Each half of our changeover switch has a crank on the common 8 mm square shaft, with 1 mm corner radii. It moves a sliding link by a separate 5 mm pin, 22 mm from the shaft's axis. The pin stands on the crank's front face and has a 4 mm tenon.

With the handle at off, the square's flats are upright and level. The pin must then point 45° above horizontal in the front half, and 45° below it in the rear half. It turns 90° either way. We would like one design for both: 40,000 a year.

Between the link in front and the slider behind there are 4.6 mm. Around the shaft, a radius of 33 mm is free, except for a 4 mm toggle pin that passes with its axis 8.4 mm from the crank pin's. Bearing sleeves, 12.8 mm across at their ends, butt on the hub.

The hand can put 10 Nm on the shaft, and at the end stop that is 640 N at the pin.

If the arm points over a corner of the square, the pin stands at 45° whichever way the crank is put on. A quarter turn on the shaft then changes it from the front half to the rear, so one design serves both.

It is a flat lever, 3 mm thick, which leaves 1.6 mm of the space free. The hub is 20 mm across: the sleeves find a full seat, and 4.7 mm of metal remains outside the square's corners. The arm tapers to a 5.2 mm radius round the pin, and the toggle pin passes it with 0.9 mm to spare.

The pin's tenon goes through a 4.1 mm hole and is riveted into a countersink at the back, flush, so that nothing reaches toward the slider.

The square is the hard-worked place. 10 Nm on four short flats gives about 10,000 / (4 x 9) = 280 MPa near their ends, and soft steel would slowly round out. So I blank the crank from 16MnCr5 and case harden it.

The part in CadQuery (millimetres):

```python
"""Crank. The arm points over a corner of the square, so one crank serves both decks."""

from math import sqrt
import cadquery as cq

SQUARE = 8
SQUARE_R = 1
TENON = 4
TENON_HEAD = 5.8
THICK = 3
CRANK_R = 22
CRANK_REST = 45


def square_hole(play):
    return (
        cq.Workplane("XY")
        .rect(SQUARE + play, SQUARE + play)
        .extrude(THICK)
        .edges("|Z")
        .fillet(SQUARE_R)
    )


hub, nose = 10, 5.2
lean = (hub - nose) / CRANK_R
hub_x, hub_y = hub * lean, hub * sqrt(1 - lean**2)
nose_x, nose_y = CRANK_R + nose * lean, nose * sqrt(1 - lean**2)

crank = (
    cq.Workplane("XY")
    .moveTo(hub_x, hub_y)
    .lineTo(nose_x, nose_y)
    .threePointArc((CRANK_R + nose, 0), (nose_x, -nose_y))
    .lineTo(hub_x, -hub_y)
    .threePointArc((-hub, 0), (hub_x, hub_y))
    .close()
    .extrude(THICK)
    .cut(square_hole(0.1).rotate((0, 0, 0), (0, 0, 1), CRANK_REST))
    .faces("<Z")
    .workplane(origin=(CRANK_R, 0, 0))
    .cskHole(TENON + 0.1, TENON_HEAD, 90)
)

result = crank
```
